The deck is the floor plate of a 127 kg serving robot and ties its column, ball feeder and undercarriage together. Datum: middle of the top face, x along the length, mm.

- Below, 50 mm square posts centred at (±383, ±311) and 40 mm rails flush with their outer faces are welded on, as are castor pads, 100 × 85, at (±272, ±200). A 16 mm spindle passes each post and the deck.
- Column foot, 220 square, centred at (-138, 4): from there, M10 × 25 screws through 12 mm at (±96, ±60) and 8 mm dowels, held in the deck, at (±96, 0).
- Feeder, centred at (192.5, -155), turned 32° anticlockwise: in its axes, M6 screws from below at (±179, ±20), and M3 studs 6 long at (-105, ±27) and (-15, ±27).
- Cover screws M4 at (-190, -171) and (-86, -171).
- Swinging arm: 220 N sideways, 861 above the deck.
- Indoors; 100 a year.

The plate has to hold threads, take welds and add weight low down, so it is S235, laser-cut, then drilled and tapped.

Its outline follows the posts' outer faces: 816 × 672 mm. At 12 mm thick, the M10 threads are 1.2 diameters long, and no nuts are needed under the deck. The arm's 220 N × 0.861 m = 190 N m tips the column about the foot's edge. The far pair of screws, 170 mm away, then sees about 560 N each, which is little for M10.

The spindles get 17.5 mm holes, because the posts guide them and the deck must not. The feeder's M6 holes are plain 6.6 mm, as those screws come from below.

The dowel holes are 7.98 mm for a press fit. They are reamed after welding, since heat would move them. The M3 holes are blind and leave the underside closed.

CAD program (FreeCAD, mm):

```python
"""Deck. x and y start from the middle of the plate; z = 0 is the floor, 155 below the top face."""

import math
import FreeCAD as App
import Part
from FreeCAD import Vector

Z = Vector(0, 0, 1)
FEEDER_AT, FEEDER_TURN = (196, -310), 32
BASE_L, BASE_W, BASE_AT = 816, 672, (138, -4)  # BASE_AT: its middle from the middle of the column foot
DECK_Z, PLATE_T = 155, 12
CORNER = 50
SPINDLE_D = 16
PRESS = 0.02
BOARD_INSET = 5
SMALL_BOARD = (100, 64)
CASING_L = 410


def Pos(x, y, z=0):
    return App.Placement(Vector(x, y, z), App.Rotation())


BASE = Pos(*BASE_AT)
FEEDER = App.Placement(Vector(), App.Rotation(Z, FEEDER_TURN)) * Pos(*FEEDER_AT, DECK_Z)
FEEDER_BOARD_AT = Pos(-60, 0)
PITCH = {2: 0.4, 2.5: 0.45, 3: 0.5, 4: 0.7, 5: 0.8, 6: 1, 8: 1.25, 10: 1.5, 16: 2}
CLEARANCE = {2: 2.4, 2.5: 2.9, 3: 3.4, 3.5: 3.9, 4: 4.5, 5: 5.5, 6: 6.6, 8: 9, 10: 11}


def corners(x, y, z=0):
    return [Vector(i * x, j * y, z) for i in (-1, 1) for j in (-1, 1)]


def moved(frame, places):
    return [frame.multVec(p) for p in places]


def standoff_studs(size):
    """Where the standoffs of a board screw in, on z = 0."""
    x, y = (side / 2 - BOARD_INSET for side in size)
    return corners(x, y)


# Screws: the diameter, and where they enter the deck
COLUMN_SCREWS = 10, corners(96, 60, DECK_Z)
COLUMN_DOWELS = [Vector(-96, 0, DECK_Z), Vector(96, 0, DECK_Z)]
SHELL_FOOT_SCREWS = 4, [Vector(-52, -175, DECK_Z), Vector(52, -175, DECK_Z)]
CASING_SCREWS = 6, corners(CASING_L / 2 - 26, 20)  # up through the deck, into clinch nuts
STUD_D, STUD_L = 3, 6


def rod(at, d, start, end):
    """A vertical cylinder on the line through at, from start to end along z."""
    return Part.makeCylinder(d / 2, end - start, at + Z * start, Z)


def drilled(at, d, depth, wider):
    """A blind hole down from at, with its drill point; wider: the diameter and depth to which it is tapped."""
    drill_point = Part.makeCone(d / 2, 0, 0.3 * d, at - Z * depth, -Z)
    return rod(at, wider[0], -wider[1], 0).fuse([rod(at, d, -depth, 0), drill_point])


def thread_depth(d, length):
    return math.ceil(length + 1.5 * PITCH[d])


def tapped_hole(at, d, length):
    pitch, depth = PITCH[d], thread_depth(d, length)
    return drilled(at, d - pitch, depth + 3 * pitch, (d, depth))


SPINDLES_AT = corners((BASE_L - CORNER) / 2, (BASE_W - CORNER) / 2, DECK_Z)
DECK_UNDER = DECK_Z - PLATE_T

inward = BASE.inverse()
deck = Part.makeBox(BASE_L, BASE_W, PLATE_T, Vector(-BASE_L / 2, -BASE_W / 2, DECK_UNDER))
deck = deck.makeFillet(3, [e for e in deck.Edges if abs(e.Length - PLATE_T) < 1e-6])

holes = [rod(p, SPINDLE_D + 1.5, -PLATE_T, 0) for p in SPINDLES_AT]
for d, places in (COLUMN_SCREWS, SHELL_FOOT_SCREWS):
    holes += [rod(p, d, -PLATE_T, 0) for p in moved(inward, places)]
d, places = CASING_SCREWS
holes += [rod(p, CLEARANCE[d], -PLATE_T, 0) for p in moved(inward * FEEDER, places)]
studs_at = moved(inward * FEEDER * FEEDER_BOARD_AT, standoff_studs(SMALL_BOARD))
holes += [tapped_hole(p, STUD_D, STUD_L) for p in studs_at]
holes += [rod(p, 8 - PRESS, -PLATE_T, 0) for p in moved(inward, COLUMN_DOWELS)]

result = deck.cut(holes).removeSplitter()
Part.show(result)
```
